Please seal the joint between a small electronics box and the wall it is screwed to, inside an outdoor charging dock. Splashing water may reach it from any side (IP44).

Measure from the middle of the box. The wall carries a raised rectangular lip, 116.4 x 76.4 mm inside and 120.4 x 80.4 mm outside. Opposite lies the box's flat flange, 116 x 76 mm inside and 148 x 86 mm outside. Four screw bosses, 7.6 mm across, stand at ±68 and ±25 mm. The flange stops hard on them, 1.3 mm from the lip.

The box may be opened for repair a few times. There is no motion and no other load. We build 40,000 docks a year with one box each.

The gap is fixed at 1.3 mm by hard stops, so the seal only needs to be soft and thicker than that. Closed-cell foam of 2 mm is squeezed by 35 %, which takes up some warp in both mouldings without bending the flange. It also soaks up no water.

I cut it as one closed rectangle, so there is no joint to leak. It is 124 x 84 mm outside and 114 x 74 mm inside, a band 5 mm wide. The lip is only 2 mm wide, which leaves 1.2 mm of foam inside it and 1.8 mm outside if the gasket is laid a little off.

The outer edge stays 2 mm clear of the screw bosses and within the flange. Straight edges and rounded corners suit a steel-rule die.

The part in CadQuery (millimetres):

```python
"""Box gasket. The middle of the box lies at x = 0, y = 63 here."""

import cadquery as cq

GASKET_T = 2
DOCK_BOARD = (28, 98, 55)
BOX_GASKET = (7, 2)


def box_plan(grow=0):
    y0, y1, x1 = DOCK_BOARD
    return cq.Sketch().rect(2 * (x1 + grow), y1 - y0 + 2 * grow).vertices().fillet(2 + grow).reset()


def flat_ring(plan, outer, inner, thickness):
    middle = (0, (DOCK_BOARD[0] + DOCK_BOARD[1]) / 2, 0)
    ring = cq.Workplane("XY", origin=middle).placeSketch(plan(outer)).extrude(thickness)
    opening = cq.Workplane("XY", origin=middle).placeSketch(plan(inner)).extrude(thickness)
    return ring.cut(opening)


result = flat_ring(box_plan, *BOX_GASKET, GASKET_T)
```
